A patient table stands on a lifting column, and the opening between its fixed plinth and its moving tray must stay covered from the side at every height. This part is the skirt on the doctor's side; another skirt meets it on the table's middle plane. The datum is the floor under the plinth's centre. The plinth is 590 mm long and 413 wide, and ends 530 mm up. With the table at its reference height, the tray's underside is 670 mm up; from there everything that moves goes 70 mm down and 290 mm up. The skirt moves with the lift, held at 57 mm toward the head and 113 mm toward the foot, 635 mm up, on the lift's side wall 180 mm from the middle. A 12 mm floor plate lies under all of it and reaches 248 mm from the middle. Feet stand close beneath the skirt. Knees knock it and it is wiped daily. Make 80 a year.

Lift travel sets the height. Raised by 290 mm, the skirt's ends must still overlap the plinth, so their lower edge starts at 216 mm and reaches 506, below the plinth's 530. The hem dips to 155 mm in the middle; at the lowest setting it is still 85 mm above the floor and 73 above the floor plate, which leaves room for the toe of a shoe; the plinth stops it 36.5 mm behind the skirt's face.

A large, thin, curved shell at this volume is vacuum formed in flame-retardant ABS, with a 3 mm wall, and painted. The mould, about 640 mm square and 250 deep, has some 2.4 times the area of its opening, so 3 mm sheet would thin to about 1.25 mm on average; it takes 8 mm sheet. It draws toward the doctor's side with 3° of draft and 24 mm edges. The front bows out by about 12 mm toward its middle, which stiffens it against knees. Its inside is 33 mm from the plinth there.

Side returns run back to 0.3 mm short of the middle plane, and the top stops 1.5 mm under the tray. Two 6.6 mm holes take the screws, whose posts are 60 mm long.

CAD program (FreeCAD, mm):

```python
"""Apron near: the skirt on the doctor's side, which is -y. z rises from the floor; x runs toward the foot, and the plinth's centre lies at x = 1687."""

import FreeCAD as App
import Part
from FreeCAD import Vector
import math


def grown(size, by):
    return (size[0] - by, size[1] + by)


WALL, DRAFT, SKIRT = 3, 3, 10  # SKIRT: what is formed past the rim and trimmed off
SEAM = 1.5
TRAY_Z = (670, 737.5)
APRON_X, APRON_HALF, APRON_CROWN, APRON_HEM, APRON_DIP = (1366, 2012), 243, 14, 216, 155
CLEAR = {3: 3.4, 4: 4.5, 5: 5.5, 6: 6.6, 8: 9, 10: 11, 12: 13.5}
APRON_POSTS = [(1630, 635), (1800, 635)]


def outline(corners, inset=0):
    """The face within corners (u, v) or (u, v, radius), its sides moved in by inset if they run counter-clockwise."""
    points = [Vector(c[0], c[1], 0) for c in corners]
    turns = []
    for k, (point, corner) in enumerate(zip(points, corners)):
        come = (point - points[k - 1]).normalize()
        go = (points[(k + 1) % len(points)] - point).normalize()
        half = math.atan2(come.cross(go).z, come.dot(go)) / 2
        inward = Vector(0, 0, 1).cross(come + go).normalize()
        tip = point + inward * (inset / math.cos(half))
        radius = corner[2] - math.copysign(1, half) * inset if len(corner) > 2 else 0
        reach = radius * abs(math.tan(half))
        sag = math.copysign(radius / math.cos(half) - radius, half)
        turns.append((tip - come * reach, tip + inward * sag, tip + go * reach) if radius > 0 else (tip,))
    edges = []
    for last, turn in zip(turns[-1:] + turns, turns):
        if (turn[0] - last[-1]).Length > 1e-6:
            edges.append(Part.LineSegment(last[-1], turn[0]).toShape())
        if len(turn) > 1:
            edges.append(Part.Arc(*turn).toShape())
    return Part.Face(Part.Wire(edges))


def apron_form(wall):
    """The upright body under the sheet: drafted sides, a crowned front and rounded edges between them."""
    middle = sum(APRON_X) / 2
    slope = math.tan(math.radians(DRAFT))
    lean = APRON_CROWN / (middle - 190 - (APRON_X[0] - 20))
    # where the drafted side meets the leaning front
    y = -(APRON_HALF - APRON_CROWN + 20 * lean) / (1 - slope * lean)
    left, right = grown(APRON_X, y * slope)
    back_left, back_right = grown(APRON_X, SKIRT * slope)
    plan = [
        (back_left, SKIRT),
        (left, y, 24),
        (middle - 190, -APRON_HALF, 1200),
        (middle + 190, -APRON_HALF, 1200),
        (right, y, 24),
        (back_right, SKIRT),
    ]
    form = outline(plan, wall).extrude(Vector(0, 0, TRAY_Z[0] - SEAM - (APRON_DIP - 10)))
    form.translate(Vector(0, 0, APRON_DIP - 10))
    return form


def apron_hem():
    """What is cut from the apron's lower edge, which dips in the middle."""
    left, right = grown(APRON_X, 20)
    middle = sum(APRON_X) / 2
    hem = outline([(left, APRON_HEM), (middle - 255, APRON_HEM, 200), (middle, APRON_DIP - 22, 420), (middle + 255, APRON_HEM, 200), (right, APRON_HEM), (right, 100), (left, 100)])
    return hem.extrude(Vector(0, 0, 400)).rotated(Vector(0, 0, 0), Vector(1, 0, 0), 90)


def make_apron_near():
    apron = apron_form(0).cut(apron_form(WALL))
    left, right = grown(APRON_X, 20)
    apron = apron.common(Part.makeBox(right - left, 400 - 0.3, 1000, Vector(left, -400, 0)))
    apron = apron.cut(apron_hem())
    for x, z in APRON_POSTS:
        apron = apron.cut(Part.makeCylinder(CLEAR[6] / 2, WALL + 2, Vector(x, -APRON_HALF - 1, z), Vector(0, 1, 0)))
    return apron.removeSplitter()


result = make_apron_near()
Part.show(result)
```
